- Task: hold a small radial blower upright on a plastic floor. Its outlet is glued into a duct, so it must not shift. The duct weighs 15 g, with its middle 98 mm above the floor's screw bosses. Its upper end has play, so it does not steady the blower.
- Blower: 90 g, of which the impeller is 25 g, 30 mm thick, running at 6,000 rpm. The air intake is on its front; the back is flat and free to be covered.
- Datum: the blower's back face (x = 0, x pointing to the rear), its axis (y = 0) and the level of the floor's screw bosses (z = 0). The axis is at z = 30.
- Two M4 through-holes in its ears: y = −33, z = 54 and y = 39, z = 20.
- Bosses for 2.9 mm tapping screws stand at x = 16, y = ±25, and are driven from above. They are ABS, 7 mm across and 8 mm high, with a 2.3 mm bore.
- Room: a converter's side is at y = −47.5; plugs begin at x = 34.
- Humid room air.
- Make 1,000 a year.

The intake must stay open, so the support goes behind the blower. An angle does this with one bend: an upright web against the back face, and a foot that runs rearward over the bosses.

The web is 92 mm wide and 60 high. That leaves 7 mm from the centre of the outer ear's hole to the edge, 6 mm above the centre of the upper one, and 1.5 mm to the converter. The foot ends at 24 mm, well short of the plugs.

Running speed is 100 Hz. The web alone, 2 mm thick and loaded 30 mm up, has a stiffness of 3 × 210,000 × 61 / 30³ = 1,420 N/mm. With 0.09 kg that puts its own frequency near 630 Hz. The plastic bosses bring it far lower. They stand in one row, 43 mm from the blower's centre in side view, and resist tilting with only 2 × 2,300 × 117 / 8 = 67,000 N mm per radian. About them the blower has an inertia of 200 kg mm²; the bracket's own 0.12 kg adds 125 and the duct 165. Together these rock near 60 Hz, so the blower passes through that speed at each start and runs well above it.

An impeller balanced to G6.3, as is usual for fans, is 0.01 mm off centre. At 60 Hz it pulls with 0.025 × 0.00001 × 377² = 0.036 N, 30 mm from the bosses. Even built up twentyfold, that tilts the blower by 20 × 0.036 × 30 / 67,000 = 0.0003 rad, or 0.014 mm at its centre, and at full speed it moves less. So the bracket holds the blower steady on these bosses as they are. Ribs on them would do harm: web and foot would then bend about as much as the bosses, and the rocking would come to about 120 Hz, closer to the running speed.

Holes are 4.5 mm at the ears, which leaves play to line up the outlet with the duct before tightening, and 3.2 mm in the foot. It is cut from DC01, tumbled and zinc plated against the humid air.

The model, in OpenSCAD:

```openscad
// Blower bracket.

$fn = 96;

WALL = 3;
CLEAR_4 = 4.5;  // ISO 273 medium
SHOULDER_Z = 325;
DECK_T = 4;
TOP_DECK_Z = SHOULDER_Z - WALL - DECK_T;
SHEET_T = 2;
FOGGER_Z = TOP_DECK_Z + DECK_T;
FOGGER_FLOOR = FOGGER_Z + WALL;
BOSS_Z = FOGGER_FLOOR + 8;
BLOWER_Z = 363;
BLOWER_EARS = [[-33, 24], [39, -10]];
BLOWER_FOOT_HOLES = [[16, 25], [16, -25]];

BRACKET_DEPTH = 24;
BRACKET_WIDTH = 92;
BRACKET_HEIGHT = BLOWER_Z + 30 - BOSS_Z;

eps = 0.1;

function arc(c, r, from, to, n = $fn / 4) =
    [for (i = [0:n]) let (a = from + (to - from) * i / n) c + r * [cos(a), sin(a)]];

// Sheet bent along Y, its outer faces on x = 0 and z = 0; the inner radius is one thickness.
module folded(depth, height, t, width) {
    bend = [2 * t, 2 * t];
    rotate([90, 0, 0])
        linear_extrude(height = width, center = true)
            polygon(concat(
                arc(bend, 2 * t, 180, 270),
                [[depth, 0], [depth, t]],
                arc(bend, t, 270, 180),
                [[t, height], [0, height]]
            ));
}

difference() {
    folded(BRACKET_DEPTH, BRACKET_HEIGHT, SHEET_T, BRACKET_WIDTH);

    for (p = BLOWER_FOOT_HOLES)
        translate([p[0], p[1], -eps])
            cylinder(h = SHEET_T + 2 * eps, d = 3.2);

    for (p = BLOWER_EARS)
        translate([-eps, p[0], BLOWER_Z + p[1] - BOSS_Z])
            rotate([0, 90, 0])
                cylinder(h = SHEET_T + 2 * eps, d = CLEAR_4);
}
```
